A small diaphragm valve is held together by one nut, which presses the bonnet down so that the diaphragm's rim seals against air. Heights in mm along the spindle, from the axis of the ports.

- Body: stainless steel 316L; top of the block at 11, then a boss threaded M22 × 1 from 13 to 19.
- Bonnet: flange 20.6 across from 20.5 to 22.5, with an 18 neck above it.
- Knob: 39 across, its lower edge at 27.5.
- Tightening: 25 N·m with an ordinary spanner. The closed valve adds up to 2.1 kN.
- A leak detector's probe gas must reach the diaphragm's rim from outside.
- Bakes at 150 °C, indoor air.
- One a valve, 200 valves a year.

Tightened to 25 N·m, the nut pulls about 25 / (0.2 × 0.022) = 5.7 kN. A 2 mm lip at its top carries this to the bonnet's flange, with at most the closed valve's 2.1 kN on top; in shear that is 7800 / (π × 20.6 × 2) = 60 MPa, easy for 304.

Its length follows the neighbours. It starts at 11.5, half a millimetre above the block, so that it clamps the bonnet and never the body. It ends at 24.5, 3 mm under the knob. The thread runs to 20.5 and takes all of the boss's 6 mm.

Hexagon bar of 27 mm across flats leaves 2.5 mm of wall over the thread and fits a stock spanner. The ends are turned down to 26 mm, which leaves 2 mm there.

A 1.5 mm hole at 21.3, above the thread, lets probe gas in. Bore and thread are cut on the lathe; the hole is drilled in a jig.

The thread and the underside of the lip are silver plated, about 5 µm thick. Bare 304 on the body's 316L can gall and seize under this pull, so that the valve no longer comes apart; dry, it also pulls less than the 5.7 kN above. The silver takes 4 × 5 = 20 µm off the thread's pitch diameter, and the usual 6H/6g fit leaves at least 26 µm, so the thread is cut to its normal size. Should the silver bring the factor of 0.2 above down to 0.15, the nut pulls 7.6 kN; with the closed valve's 2.1 kN the lip then bears 9700 / (π × 20.6 × 2) = 75 MPa, still easy.

The part in CadQuery (millimetres):

```python
"""Bonnet nut. Its thread and the underside of its lip are silver plated, 0.005 thick, which is not drawn."""

from math import radians, sqrt, tan
import cadquery as cq

EDGE = 0.5
PLAY = 0.1
BOSS_D = 22
BOSS_PITCH = 1
BONNET_FLANGE = (20.5, 22.5)
BONNET_NECK_D = 18
UNION_AF, UNION_ROUND_D, UNION_Z, UNION_HEX, UNION_THREAD_TOP = 27, 26, (11.5, 24.5), (15, 23.5), 20.5
UNION_SNIFF_D, UNION_SNIFF_AT = 1.5, 21.3


def hexagon(across, height):
    """A hexagon with its corners chamfered at 30 degrees."""
    corner = across / sqrt(3)
    drop = (corner - across / 2 + 0.2) * tan(radians(30))
    envelope = (
        cq.Workplane("XZ")
        .polyline([(0, 0), (across / 2 - 0.1, 0), (corner + 0.1, drop), (corner + 0.1, height - drop), (across / 2 - 0.1, height), (0, height)])
        .close()
        .revolve(360, (0, 0), (0, 1))
    )
    return cq.Workplane("XY").polygon(6, 2 * corner).extrude(height).intersect(envelope)


nut = (
    cq.Workplane("XY", origin=(0, 0, UNION_Z[0]))
    .circle(UNION_ROUND_D / 2)
    .extrude(UNION_Z[1] - UNION_Z[0])
    .faces(">Z")
    .edges()
    .chamfer(EDGE)
    .union(hexagon(UNION_AF, UNION_HEX[1] - UNION_HEX[0]).translate((0, 0, UNION_HEX[0])))
    .cut(cq.Workplane("XY").circle(BOSS_D / 2).extrude(UNION_THREAD_TOP))
    .cut(cq.Workplane("XY").circle((BOSS_D - BOSS_PITCH) / 2).extrude(BONNET_FLANGE[1]))
    .cut(cq.Workplane("XY").circle(BONNET_NECK_D / 2 + PLAY).extrude(UNION_Z[1]))
)

# leak test port
port = cq.Workplane("XZ").center(0, UNION_SNIFF_AT).circle(UNION_SNIFF_D / 2).extrude(UNION_AF)

result = nut.cut(port)
```
